On a tilting easel, two swinging stays steer the work frame. Each stay hangs from a pin, and this part holds that pin in front of a wooden rail.

Datums: the rail's front face, and the upright plane square to it on which the pin's bush ends.
- The pin is M5 and level, 18 mm in front of the rail. Its bush, 8 mm across and 12 mm long, is drawn tight against the part from the outboard side.
- The stay lies 1 to 17 mm outboard of the plane. Its end is 24 mm wide with 5 mm corners, reaches 12 mm past the pin and must swing freely.
- The rail has two 2.5 mm pilot holes at the pin's height, 11 and 24 mm outboard, for 3.5 mm screws.
- At mid-thickness the stay loads the pin with up to 450 N, up or down, while it hangs nearly straight down. Swung further, it pulls or pushes with up to 160 N, along a line that points anywhere from down through forward to up.
- 6,000 a year.

The stay pulls 9 mm to one side of the plane, so the part is bent sideways as well as pulled. Wood this thin would split at the pin; I choose an angle of 2.5 mm S355 steel.

With the pull straight forward, the moment about the ear's mid-thickness is 160 × 10.25 = 1,640 N mm. At the pin hole 19.7 mm of the 25 mm width is left, which gives about 80 MPa against a yield of 355. The 450 N twists the ear with 4,610 N mm: 3 × 4,610 / (19.7 × 2.5²) = 112 MPa of shear there, against about 205 at yield. The bend fares worse, and sets the width: the 450 N passes up to 18.3 mm from the middle of the steel there and twists it with 8,230 N mm, so 3 × 8,230 / (25 × 2.5²) = 158 MPa, 23% under yield. A bracket 18 mm wide would see 219 MPa there, 7% over.

The foot runs 32 mm outboard, behind the stay. The corners of the stay's end pass only 0.6 mm in front of it, so the screw holes are countersunk. The ear ends in a 12.5 mm radius about the 5.3 mm pin hole.

At 6,000 a year a compound die pierces and blanks it, a brake bends it, and a jig guides the countersinking. It is then tumbled and blackened. The inner bend radius equals the thickness, and the nearer countersink starts 5 mm clear of the bend.

The part in CadQuery (millimetres):

```python
"""Stay bracket. x from the face that meets the bush, y from the back rail."""

import cadquery as cq

STAY_PIN_HOLE = 5.3
BRACKET_T, BRACKET_W, BRACKET_REACH, BRACKET_L = 2.5, 25, 18, 32  # thickness, width, rail to pin, bush face to the foot's end
BRACKET_HOLES = (11, 24)
BRACKET_HOLE = 4
BRACKET_HEAD = 7

bracket = (
    cq.Workplane("XY")
    .polyline([
        (BRACKET_L, 0),
        (-BRACKET_T, 0),
        (-BRACKET_T, -BRACKET_REACH),
        (0, -BRACKET_REACH),
        (0, -BRACKET_T),
        (BRACKET_L, -BRACKET_T),
    ])
    .close()
    .extrude(BRACKET_W / 2, both=True)
)
bracket = bracket.edges("|Z").edges(cq.selectors.NearestToPointSelector((0, -BRACKET_T, 0))).fillet(BRACKET_T)
bracket = bracket.edges("|Z").edges(cq.selectors.NearestToPointSelector((-BRACKET_T, 0, 0))).fillet(2 * BRACKET_T)
bracket = bracket.edges("|Y").edges(">X").fillet(BRACKET_T)

# the round end and its pin hole
bracket = (
    bracket
    .union(cq.Workplane("YZ", origin=(-BRACKET_T, -BRACKET_REACH, 0)).circle(BRACKET_W / 2).extrude(BRACKET_T))
    .copyWorkplane(cq.Workplane("YZ", origin=(0, -BRACKET_REACH, 0)))
    .hole(STAY_PIN_HOLE, BRACKET_T)
)

# the countersunk screw holes
result = (
    bracket
    .copyWorkplane(cq.Workplane("XZ", origin=(0, -BRACKET_T, 0)))
    .pushPoints([(x, 0) for x in BRACKET_HOLES])
    .cskHole(BRACKET_HOLE, BRACKET_HEAD, 90, BRACKET_T)
)
```
